This piece carries four fingers in the front mouth of a prosthetic hand's shell. Datum: mouth's rear plane on the hand's centreline; x forward, y toward the little finger, z up.

- Knuckle pins (x, y, z): index 26.4, -32.2, 6.5; middle 26.6, -13.4, 6.5; ring 26.2, 5.6, 4.5; little 24.6, 23.2, 1. Pitch (down): -1, -1, 1.5, 1°. Splay: 0, 1.5, 3, 1°.
- Mouth: four merging openings, 20 x 19 mm with 6 mm corners, centred 0.7 below the pins.
- Each finger has a metal tail, 5 wide and 8 high, from 10.5 to 23 behind its pin, with an M2.5 screw from above at 17. Ahead of 10.5 stay clear. Spring legs on both sides of the tail, up to 5.7 from its middle, reach 14 back, pressing up 5.25 above the pin.
- Except at the index, a cord in 2.5 mm tube leaves 7.6 below the pin through a 4 mm flanged eyelet, heading forward and 4° down from the finger's own line.
- M3 side screws: x 10; z 6.5 (index), 0.5 (little).
- Fingertip, 68 mm ahead of the pin: 25 N up or 30 N sideways.
- 200 a year.

Four pockets at four different angles, with slanting cord holes, would take many milling set-ups. Sintered PA12 makes them in one print.

The outline follows the mouth with 0.15 mm of play a side. Each tail sits in a pocket 5.2 mm wide. The loads act about 85 mm from the middle of the tail:

- Sideways: 30 x 85 = 2,550 N mm on a face 8 mm high and 12 long gives 6 x 2,550 / (8 x 144) = 13 MPa.
- Upward: 25 x 85 = 2,125 N mm on 5 mm of width gives 18 MPa.

Nylon breaks at about 48 MPa, so the pockets' faces bear this without metal lining. The three lightening pockets between the fingers are 7.4 mm wide, for the sake of the walls between them and the tails. The thinnest of these walls is on the index side of the ring finger's tail, with 2 to 2.4 mm. The tail's rear half presses on it with 2,550 / 8 = 319 N, or 6.6 MPa over 6 x 8 mm; spread evenly on a wall 8 mm square, held at its edges and 2 mm thick, that gives 0.31 x 6.6 x 64 / 2² = 33 MPa in bending. Pockets 9.5 mm wide would leave only 0.95 to 1.4 mm there, and 0.31 x 6.6 x 64 / 1.15² = 99 MPa, twice what nylon bears. On the same side of their tails, the little finger's wall would get about 100 MPa too, and the middle finger's 55 MPa.

Slots beside each tail give the spring legs their roofs. Three cord holes of 3.1 mm have funnels at the rear, which lead the tubes in as they are pushed through from the shell.

Pockets between the fingers lighten the bar and run straight out through its underside. M3 threaded inserts at both ends take the side screws.

CAD program (FreeCAD, mm):

```python
"""Knuckle bar. Closes the shell's mouth and carries the four fingers.

X starts on the wrist axis, 67 mm behind the mouth's rear plane.
"""

import FreeCAD as App
import Part
from FreeCAD import Vector

PLAY = 0.25  # a side, between printed faces that move
SNUG = 0.1  # a side, in printed pockets
MATE = 0.15  # a side, where one printed piece sits in another
SLEEVE_HOLE = 3.1
EYELET_FLANGE_D, EYELET_FLANGE_T = 4, 1  # polished ceramic
CLEARANCE = {2.5: 2.9, 3: 3.4, 6: 6.2}
LONG, SHORT = 38, 31  # first segments from pin to pin
FINGERS = {
    "index": ((93.4, -32.2, 6.5), -1, 0, LONG, 32),
    "middle": ((93.6, -13.4, 6.5), -1, 1.5, LONG, 35),
    "ring": ((93.2, 5.6, 4.5), 1.5, 3, LONG, 39.3),
    "little": ((91.6, 23.2, 1), 1, 1, SHORT, 36.8),
}
FIST_FINGERS = ["middle", "ring", "little"]  # these pass the thumb
TONGUE_W = 5
BAR_FACE = -10.5
TAIL_END = -23
TAIL_H = 8
TAIL_SCREW_X, TAIL_SCREW_Z = -17, 6.5
COIL_R = 5
COIL_WIRE = 0.5
REAR_LEG = 14
POCKET_Y = 5.9
BAR_REAR, MOUTH_W, MOUTH_H, MOUTH_R, MOUTH_DROP = 67, 20, 19, 6, 0.7
BAR_POCKET_L, BAR_POCKET_DROP, END_POCKET, END_POCKET_IN = 11, 5, (12, 3.8), 3.8
BAR_SCREW_X = 77
BAR_SCREW_Z = (6.5, 0.5)
EXIT_Z = -7.6
EXIT_DIP = 4
SIDES = (-1, 1)


def pos(x, y, z):
    return App.Placement(Vector(x, y, z), App.Rotation())


def turn(axis, angle):
    return App.Placement(Vector(0, 0, 0), App.Rotation(axis, angle))


X, Y, Z = Vector(1, 0, 0), Vector(0, 1, 0), Vector(0, 0, 1)
ACROSS = turn(X, -90)  # turns Z onto Y
KNUCKLES = {n: pos(*f[0]) * turn(Z, f[2]) * turn(Y, f[1]) for n, f in FINGERS.items()}
EXITS = {n: KNUCKLES[n] * pos(BAR_FACE, 0, EXIT_Z) * turn(Y, EXIT_DIP - 90) for n in FIST_FINGERS}


def at(frame, x=0, y=0, z=0):
    return frame.multVec(Vector(x, y, z))


def slot(x0, x1, width, z0, z1):
    return Part.makeBox(x1 - x0, width, z1 - z0, Vector(x0, -width / 2, z0))


def bore(d, z0, z1):
    return Part.makeCylinder(d / 2, z1 - z0, Vector(0, 0, z0))


def countersink(d0, z0, d1, z1):
    return Part.makeCone(d0 / 2, d1 / 2, z1 - z0, Vector(0, 0, z0))


def cut_at(shape, frame, tools):
    for tool in tools:
        shape = shape.cut(tool.transformed(frame.toMatrix()))
    return shape


def rounded_block(y, z, width, height, radius, length):
    """Runs forward from the bar's rear, centred on y and z."""
    box = Part.makeBox(length, width, height, Vector(BAR_REAR, y - width / 2, z - height / 2))
    return box.makeFillet(radius, [e for e in box.Edges if e.BoundBox.XLength > length / 2])


BAR_SCREWS = [
    pos(BAR_SCREW_X, FINGERS["index"][0][1] - MOUTH_W / 2 + MATE, BAR_SCREW_Z[0]) * turn(X, 90),
    pos(BAR_SCREW_X, FINGERS["little"][0][1] + MOUTH_W / 2 - MATE, BAR_SCREW_Z[1]) * ACROSS,
]


def knuckle_seat():
    """What a knuckle needs of its carrier: tongue pocket, screw hole and spring slots."""
    tools = [
        slot(TAIL_END, 0, TONGUE_W + 2 * SNUG, -TAIL_H / 2 - SNUG, TAIL_H / 2),
        slot(BAR_FACE - 0.5, 0, TONGUE_W + 0.8, -TAIL_H / 2 - 0.5, TAIL_H / 2 + 0.5),  # lead-in
    ]
    roof = COIL_R + COIL_WIRE / 2
    leg_room = POCKET_Y + PLAY - TONGUE_W / 2
    for side in SIDES:
        leg = slot(-REAR_LEG - 0.5, 0, leg_room, TAIL_H / 2 - SNUG, roof)  # the legs bear on these roofs
        tools.append(leg.translated(Vector(0, side * (TONGUE_W + leg_room) / 2, 0)))
    for tool in (
        bore(CLEARANCE[2.5], -TAIL_SCREW_Z, 0),
        countersink(2.5, -1.55, 5.8, 0.1),
        bore(5.8, 0.1, 20),
    ):
        tools.append(tool.translated(Vector(TAIL_SCREW_X, 0, TAIL_SCREW_Z)))
    return tools


def mouth(play, length):
    """The shell's front opening, which the knuckle bar fills."""
    blocks = [
        rounded_block(y, z - MOUTH_DROP, MOUTH_W - 2 * play, MOUTH_H - 2 * play, MOUTH_R - play, length)
        for (_, y, z), *_ in FINGERS.values()
    ]
    return blocks[0].multiFuse(blocks[1:]).removeSplitter()


def bar_pockets():
    """Between the fingers, open to the bar's rear."""
    knuckles = [at(KNUCKLES[finger]) for finger in FINGERS]
    middles = [(a + b) * 0.5 for a, b in zip(knuckles, knuckles[1:])]
    # the pockets' walls run straight out through the underside
    return [
        rounded_block(
            middle.y,
            middle.z - 3.3 - BAR_POCKET_DROP / 2,
            7.4,  # leaves walls of 2 mm or more beside the tails
            14 + BAR_POCKET_DROP,
            2.5,
            BAR_POCKET_L,
        )
        for middle in middles
    ]


def end_pocket(y, z, depth):
    height, width = END_POCKET
    r = width / 2
    h = height / 2 - r
    a = Vector(BAR_REAR, y - r, z - h)
    b = Vector(BAR_REAR, y + r, z - h)
    c = Vector(BAR_REAR, y + r, z + h)
    d = Vector(BAR_REAR, y - r, z + h)
    outline = Part.Wire([
        Part.Arc(a, Vector(BAR_REAR, y, z - h - r), b).toShape(),
        Part.LineSegment(b, c).toShape(),
        Part.Arc(c, Vector(BAR_REAR, y, z + h + r), d).toShape(),
        Part.LineSegment(d, a).toShape(),
    ])
    return Part.Face(outline).extrude(Vector(depth, 0, 0))


bar = mouth(MATE, 17)
for screw in BAR_SCREWS:  # lead-in at both ends
    y = at(screw).y
    corners = [(BAR_REAR + 1, y), (BAR_REAR, y + 1), (BAR_REAR - 1, y), (BAR_REAR, y - 1)]
    points = [Vector(px, py, -20) for px, py in corners]
    diamond = Part.Face(Part.makePolygon(points + points[:1]))
    bar = bar.cut(diamond.extrude(Vector(0, 0, 40)))
for finger in FINGERS:
    bar = cut_at(bar, KNUCKLES[finger], [slot(BAR_FACE, 0, 22, -20, 20)] + knuckle_seat())
for finger in FIST_FINGERS:  # eyelet's seat, sleeve's hole and its funnel
    depth = at(EXITS[finger]).x - BAR_REAR
    bar = cut_at(bar, EXITS[finger], [
        slot(-5, EYELET_FLANGE_D, EYELET_FLANGE_D + 2 * MATE, -2, EYELET_FLANGE_T),
        bore(SLEEVE_HOLE, 0, depth),
        countersink(SLEEVE_HOLE, depth - 2, SLEEVE_HOLE + 1.4, depth + 0.4),
    ])
for pocket in bar_pockets():
    bar = bar.cut(pocket)
for screw in BAR_SCREWS:  # a pocket behind each insert
    end = at(screw, z=-END_POCKET_IN)
    bar = bar.cut(end_pocket(end.y, end.z - MOUTH_DROP / 2, 6))
for screw in BAR_SCREWS:
    bar = cut_at(bar, screw, [bore(4, -5.3, 1)])

result = bar.removeSplitter()
Part.show(result)
```
